The player's mouthpiece plugs into this part, at the near end of a cornet's mouthpipe.

- Datum: the mouth, where the shank enters.
- The shank tapers 1:20 on diameter, is 10 mm across at the mouth and seats over 27 mm.
- The mouthpipe starts where the shank's seat ends. There it is 9.65 mm outside and 8.65 mm in bore, and it widens by 0.0088 mm per mm going away.
- A stay is soldered alongside. Its foot is hollowed for a 13 mm cylinder and covers 20 to 50 mm from the mouth.
- Loads: 100 N pushing inward and 50 N sideways at the mouth.
- Mouthpieces are twisted in and out daily, wet.
- 1,000 a year.

Two tapers meet inside this part, one from each end, so it is turned from free-cutting brass bar and silver plated.

From the mouth, the 1:20 seat narrows from 10 to 8.65 mm over 27 mm, which is exactly the mouthpipe's bore, so the only step that the air meets is the end of the shank's own wall. Behind it a socket 26 mm long follows the mouthpipe's own taper with 0.05 mm a side for solder. A push of 100 N spreads over π × 9.8 × 26 = 800 mm², only 0.13 MPa in the solder.

The total of 53 mm gives the stay's foot its full seat on the plain 13 mm cylinder. The decorative rings lie clear of it on both sides. The mouth is thickened to 13.8 mm, which leaves 1.9 mm of wall where mouthpieces get jammed and knocked.

The part in FreeCAD (millimetres):

```python
"""Receiver. Z = 0 is the end that takes the mouthpipe; the mouth, where the shank enters, is at z = 53."""

import math

import FreeCAD as App
import Part
from FreeCAD import Vector

WALL = 0.5
LAP = 3
PLAY = 0.05
LEAD_IN = 0.3
LEAD_D = 12
LEAD_END_X = -31
RECEIVER_X, RECEIVER_L, RECEIVER_D, RECEIVER_RING = 84, 53, 13, 42
SHANK_D, SHANK_L, SHANK_TAPER = 10, 27, 1 / 20  # seat of the standard cornet mouthpiece shank
VENTURI, RECEIVER_SOCKET = SHANK_D - SHANK_L * SHANK_TAPER, RECEIVER_L - SHANK_L
VENTURI_X = RECEIVER_X + RECEIVER_SOCKET
MOUTHPIPE_D, MOUTHPIPE_L = (VENTURI + 2 * WALL, LEAD_D - 2 * WALL - PLAY), VENTURI_X - LEAD_END_X + 2 * LAP
MOUTHPIPE_TAPER = (MOUTHPIPE_D[1] - MOUTHPIPE_D[0]) / MOUTHPIPE_L


def turned(*outline):
    """An outline of (diameter, z) or (diameter, z, corner radius), revolved about Z.

    The last corner of the outline is a sharp one.
    """
    points = [Vector(d / 2, 0, z) for d, z, *_ in outline]
    edges = []
    last = points[-1]
    for i, (point, corner) in enumerate(zip(points, outline)):
        if len(corner) == 3:
            radius = corner[2]
            back = (points[i - 1] - point).normalize()
            ahead = (points[i + 1] - point).normalize()
            inward = (back + ahead).normalize()
            half = back.getAngle(ahead) / 2
            setback = radius / math.tan(half)
            start, end = point + back * setback, point + ahead * setback
            middle = point + inward * (radius / math.sin(half) - radius)
            edges.append(Part.makeLine(last, start))
            edges.append(Part.Arc(start, middle, end).toShape())
            last = end
        else:
            edges.append(Part.makeLine(last, point))
            last = point
    profile = Part.Face(Part.Wire(edges))
    return Part.makeSolid(profile.revolve(Vector(0, 0, 0), Vector(0, 0, 1), 360))


def bead(d, top, z, width):
    rise = (top - d) / 2
    return [(d, z), (top, z + rise, 0.6), (top, z + width - rise, 0.6), (d, z + width)]


def receiver_socket():
    """Diameters and depths of the taper that takes the mouthpipe."""
    floor = MOUTHPIPE_D[0] + 2 * PLAY
    mouth = floor + RECEIVER_SOCKET * MOUTHPIPE_TAPER
    return [(mouth + 2 * LEAD_IN, 0), (mouth, LEAD_IN), (floor, RECEIVER_SOCKET), (VENTURI, RECEIVER_SOCKET)]


ring = RECEIVER_D + 0.8

result = turned(*receiver_socket()[::-1], *bead(RECEIVER_D - 0.5, RECEIVER_D + 0.3, 0, 2.5), (RECEIVER_D, 3), *bead(RECEIVER_D, ring, RECEIVER_RING, 1.6),
                (RECEIVER_D, RECEIVER_L - 3), (ring, RECEIVER_L - 2.6), (ring, RECEIVER_L, 0.5), (SHANK_D, RECEIVER_L))
Part.show(result)
```
